A child pushes this short axle through a toy car's rear wheel into the drive, and pulls it out again to rebuild. Take x = 0 at the wheel hub's outer face, inward negative.

The hub is 14 mm long and has a cross hole for the usual toy axle, 4.8 mm across with 1.8 mm arms. At the hub's inner end the hole closes to 4.72 mm across between slotted fingers, which let the fork through and grip the shaft with about 9 N. The drive's socket starts at x = -14 and is closed at -22.5. It has the same cross with 0.03 mm of play on each side, straight over its last 2.9 mm.

The axle must stop the wheel from sliding off and hold itself in the socket by a light grip. It turns the wheel with up to 0.075 N m. When the car is pressed down, the tyre pushes with 19 N at x = -4.5. Two per car, 20,000 a year.

The cross section is given, so the work lies in the two ends. Outside, a round head 6.2 mm across and 1 mm thick bears on the hub. Inside, the shaft ends at x = -22, 0.5 mm short of the socket's floor, so the head always seats first.

A plain cross has 0.03 mm of play in the socket and could slide out. The last 3.4 mm is therefore a fork: two prongs with a 0.8 mm slit, 2.4 mm deep. A small rib on each prong is pressed in by 0.04 mm. The prongs spring, which keeps the grip light.

The tyre's push bends the shaft with 19 × 9.5 = 181 N mm at the socket's mouth, or 26 MPa with the round-tipped cross's section modulus of 7.0 mm³. Peak torque adds about 9 MPa of shear. Acetal takes both and makes good springs. The mould parts along the shaft, through the two ribs, so that they release.

CAD program (CadQuery, mm):

```python
"""Headed axle. Axis along x; the head bears on x = 0, and the forked tip grips in the drive's socket."""

from math import radians, sqrt, tan
import cadquery as cq

DRAFT = 0.6
CROSS_SPAN, CROSS_ARM = 4.8, 1.8
PLAY = 0.03  # on each side of a cross in its socket; the moulds hold both to 0.02, as for toy bricks
GRIP = 0.04  # how far a socket presses in each rib of a slit peg, which then holds with about 9 N
LEAD = 0.3  # lead-in of sockets and pegs
PEG_LENGTH, PEG_TIP, PEG_DRAFT, PEG_RIB = 3.4, 0.7, 1, 1.1  # a peg, its tapered tip, and the width of its ribs
FORK_SLIT, FORK_SLIT_DEPTH = 0.8, 2.4  # slit between two prongs, where the mould parts through the peg
SHORT_AXLE, AXLE_HEAD_D, AXLE_HEAD = 22, 6.2, 1


def lean(length, angle=DRAFT):
    return length * tan(radians(angle))


def cross(workplane, more=0.0):
    """The cross section, grown all round by more."""
    r, w = CROSS_SPAN / 2 + more, CROSS_ARM / 2 + more
    e = sqrt(r**2 - w**2)
    return (
        workplane.moveTo(e, -w)
        .threePointArc((r, 0), (e, w))
        .lineTo(w, w)
        .lineTo(w, e)
        .threePointArc((0, r), (-w, e))
        .lineTo(-w, w)
        .lineTo(-e, w)
        .threePointArc((-r, 0), (-e, -w))
        .lineTo(-w, -w)
        .lineTo(-w, -e)
        .threePointArc((0, -r), (w, -e))
        .lineTo(w, -w)
        .close()
    )


def peg_ribs():
    """Two ribs on the arms along y, which swell toward the tip of a peg that points down from z = 0."""
    r, crest, shoulder = CROSS_SPAN / 2, CROSS_SPAN / 2 + PLAY + GRIP, PEG_TIP - PEG_LENGTH
    return (
        cq.Workplane("XZ")
        .polyline([(r - 0.6, 0), (r - 0.04, 0), (crest, shoulder + 0.25), (crest, shoulder), (r - LEAD, -PEG_LENGTH), (r - 0.6, -PEG_LENGTH)])
        .close()
        .revolve(360, (0, 0, 0), (0, 1, 0))
        .intersect(cq.Workplane("XY").box(PEG_RIB, 2 * CROSS_SPAN, 2 * PEG_LENGTH))
    )


def plain_peg():
    """A drafted cross with a tapered tip, from z = 0 down."""
    sections = [
        (0, 0),
        (PEG_TIP - PEG_LENGTH, -lean(PEG_LENGTH - PEG_TIP, PEG_DRAFT)),
        (-PEG_LENGTH, -LEAD / 1.5),
    ]
    wires = [cross(cq.Workplane("XY", origin=(0, 0, z)), more).val() for z, more in sections]
    return cq.Workplane(obj=cq.Solid.makeLoft(wires, True))


def forked_peg():
    """For a mould that opens along the peg's own x, which is the finished axle's z: the arms along y go on as two ribbed prongs, and the others end where the slit begins."""
    root = FORK_SLIT_DEPTH - PEG_LENGTH
    side = (
        cq.Workplane("XZ")
        .polyline([(CROSS_ARM / 2, -PEG_LENGTH), (CROSS_SPAN / 2, -PEG_LENGTH), (CROSS_SPAN / 2, root + LEAD), (CROSS_ARM / 2, root - LEAD)])
        .close()
        .extrude(CROSS_SPAN, both=True)
    )
    slit = (
        cq.Workplane("YZ", origin=(0, 0, -PEG_LENGTH))
        .slot2D(2 * FORK_SLIT_DEPTH, FORK_SLIT, 90)
        .extrude(CROSS_SPAN, both=True)
    )
    return plain_peg().union(peg_ribs()).cut(side).cut(side.mirror("YZ")).cut(slit)


shank = SHORT_AXLE - PEG_LENGTH
head = cq.Workplane("YZ").circle(AXLE_HEAD_D / 2).extrude(AXLE_HEAD).faces(">X").edges().chamfer(0.2)
tip = forked_peg().rotate((0, 0, 0), (0, 1, 0), 90).translate((-shank, 0, 0))

result = head.union(cross(cq.Workplane("YZ")).extrude(-shank)).union(tip)
```
